- The board joins a push switch to a three-way wire socket, in a contact lever that children press or drive toys against.
- Measure from the board's middle.
- Switch: 12 x 12 mm, centred at x = -11.5. Four legs, 0.3 x 1, lie 12.5 apart along x and 5 along y.
- Socket: a row along y at x = 14, pitch 2.54, pins 0.6 x 0.25.
- The foot below is 36 x 14, a channel with side walls 1.5 thick. A post of 4.2 mm rises from it through the board at x = -1.5, and carries the lever's pivot.
- A 2.2 mm tapping screw with a 4.2 mm head enters the foot at x = 4.
- A hard press can put 28 N on the switch.
- Indoors, 5 V, a few milliamps; 5,000 a year.

The hardest duty is 28 N on the switch, above the foot's open channel. Taken as a beam across the 11 mm between the walls, with only the 12 mm under the switch working, a 1.6 mm board sees 28 x 11 / 4 = 77 N mm over 5.1 mm³, or 15 MPa. FR4 bears that easily, so an etched board needs no support under the switch.

It is 40 x 18 mm and overhangs the foot by 2 mm all round. Both side walls therefore support it fully.

The post's hole is 4.4 mm, close enough to locate the board beside the pivot. The screw's hole is 3 mm, so the screw clamps without fighting the post for position. Between the two holes 1.8 mm of board remains.

The switch's legs have 1.2 mm holes and the socket's pins 1.0 mm. The corners are rounded to 1.5 mm for children's hands.

The model, in CadQuery:

```python
"""Lever board."""

import cadquery as cq

BOARD_T = 1.6
STRIP_PITCH = 2.54
STRIP_HOLE = 1
LEVER_SIZE, LEVER_HOLE, LEVER_HOLE_X, LEVER_SOCKET_X = (40, 18), 3, 4, 14
SWITCH_X = -11.5
SWITCH_LEGS = (12.5, 5)
SWITCH_HOLE = 1.2
HINGE_X = 10
HINGE_POST_HOLE = 4.4


def corners(x, y):
    return [(i * x, j * y) for i in (-1, 1) for j in (-1, 1)]


def row(count, pitch):
    return [(k - (count - 1) / 2) * pitch for k in range(count)]


def switch_legs():
    return [(SWITCH_X + x, y) for x, y in corners(SWITCH_LEGS[0] / 2, SWITCH_LEGS[1] / 2)]


board = (
    cq.Workplane("XY")
    .box(*LEVER_SIZE, BOARD_T, centered=(True, True, False))
    .edges("|Z")
    .fillet(1.5)
    .faces(">Z")
    .workplane(origin=(0, 0, BOARD_T))
    .pushPoints([(LEVER_HOLE_X, 0)])
    .hole(LEVER_HOLE)
    .pushPoints([(SWITCH_X + HINGE_X, 0)])
    .hole(HINGE_POST_HOLE)
    .pushPoints(switch_legs())
    .hole(SWITCH_HOLE)
    .pushPoints([(LEVER_SOCKET_X, y) for y in row(3, STRIP_PITCH)])
    .hole(STRIP_HOLE)
)

result = board
```
